- Top length of a robot's hollow turning column. It carries the head and passes from air into vacuum.
- Datum: top face of the spindle below, on the turn axis.
- Spindle: 150 mm across, 100 mm bore, twelve M10 threads on a 124 mm circle from 15 degrees, an 8 mm pin at radius 62, 0 degrees.
- Hub above: face at z = 226, a 200 mm recess 8 mm deep, twelve M12 screws from above on a 173 mm circle from 15 degrees, an 8 mm pin at radius 86.5, 0 degrees. Its O-ring has a mean diameter of 192 mm.
- Round it: a 200 mm bore ball bearing at z = 17.5 to 41.5, which must carry no weight, and a 200 mm vacuum seal from 42 to 124.
- Cables run through.
- Loads: 10 kN weight, 5 kN m tipping, 3.4 kN m torque from the drive.
- 30 a year.

Seal and bearing both want a true 200 mm journal, so the neck is turned from 304 hollow bar, which needs no coating in vacuum. The journal is 199.98 mm.

A shoulder of 218 mm ends at z = 17, half a millimetre under the bearing, so no weight reaches it. Below, a skirt 6 mm deep centres the neck over the spindle.

The M10 heads need room inside. I bore the upper part to 146 mm and leave a floor 72 mm thick for them to clamp. Twelve class 12.9 screws at about 45 kN hold 12 x 45 x 0.12 x 0.062 = 4 kN m by friction. A runaway caught by the turn stop below may briefly ask for an estimated 5 kN m, so this joint must be inspected after one.

The 27 mm wall above takes the M12 threads in its middle. There 5 kN m bends it to only 10 MPa. The top 12 mm is eased to 199.8 mm, so the hub, bearing and seal go on without scraping. The outside is polished.

CAD program (OpenSCAD, mm):

```openscad
// Neck.

$fn = 96;

eps = 0.01;

function polar(radius, angle) = [radius * cos(angle), radius * sin(angle)];

function bolt_circle(d, count, start = 0) =
    [for (k = [0 : count - 1]) polar(d / 2, start + 360 * k / count)];

CLEARANCE_M10 = 11;
LEAD_IN = 0.5;
LOOSE_PLAY = 0.2;
CAP_Z = 1657;
NECK_D = 200;
NECK_TOP = 1771;
NECK_Z = 1545;
NECK_SHOULDER = 218;
NECK_ROOM = 146;
NECK_FLOOR = 72;
NECK_SCREWS = bolt_circle(173, 12, 15);
SPINDLE_DOWEL = polar(62, 0);
NECK_DOWEL = polar(86.5, 0);
NECK_PILOT = 6;
NECK_FLOAT = 0.5;
STEADY_W = 24;
MAIN_SEAL_H = 70;
MAIN_SEAL_Z = CAP_Z - MAIN_SEAL_H;
STEADY_Z = MAIN_SEAL_Z - NECK_FLOAT - STEADY_W;
SPINDLE_D = 150;
SPINDLE_BORE = 100;
SPINDLE_TOP_SCREWS = bolt_circle(124, 12, 15);
HUB_BOSS_H = 12;

function unit(v) = v / norm(v);

// Plain holes, down from z = 0; a tapped hole is drawn at its major diameter.
module drill(places, d, depth) {
    for (p = places)
        translate([p[0], p[1], -depth])
            cylinder(d = d, h = depth + eps);
}

// Half of a turned piece from [diameter, z] corners, listed anticlockwise, with its outer corners chamfered.
module half_section(corners, edge = LEAD_IN) {
    points = [for (c = corners) [c[0] / 2, c[1]]];
    n = len(points);
    polygon([
        for (i = [0 : n - 1])
            let (a = points[(i + n - 1) % n], b = points[i], c = points[(i + 1) % n])
            each (edge > 0 && cross(b - a, c - b) > 0
                ? [b + unit(a - b) * edge, b + unit(c - b) * edge]
                : [b])
    ]);
}

// Screwed to the spindle at z = 0: the whole shaft is too long for the lathe.
module neck() {
    top = NECK_TOP - NECK_Z;
    d = NECK_D - 0.02;
    shoulder = STEADY_Z - NECK_FLOAT - NECK_Z;  // clear of the steady bearing: the reducer alone carries the weight
    pilot = NECK_D - LOOSE_PLAY;
    step = top - HUB_BOSS_H;

    difference() {
        rotate_extrude($fn = 360)
            half_section([
                [SPINDLE_BORE, 0], [SPINDLE_D, 0],
                [SPINDLE_D, -NECK_PILOT], [NECK_SHOULDER, -NECK_PILOT],
                [NECK_SHOULDER, shoulder], [d, shoulder], [d, top],
                [NECK_ROOM, top], [NECK_ROOM, NECK_FLOOR], [SPINDLE_BORE, NECK_FLOOR]
            ]);

        rotate_extrude($fn = 360)
            half_section([
                [pilot, step], [NECK_D, step - 4], [NECK_SHOULDER, step - 4],
                [NECK_SHOULDER, top + eps], [pilot, top + eps]
            ], edge = 0);

        mirror([0, 0, 1]) {
            drill(SPINDLE_TOP_SCREWS, CLEARANCE_M10, NECK_FLOOR + eps);
            drill([SPINDLE_DOWEL], 8, 13);
        }

        translate([0, 0, top]) {
            drill(NECK_SCREWS, 12, 24);
            drill([NECK_DOWEL], 8, 12);
        }
    }
}

neck();
```
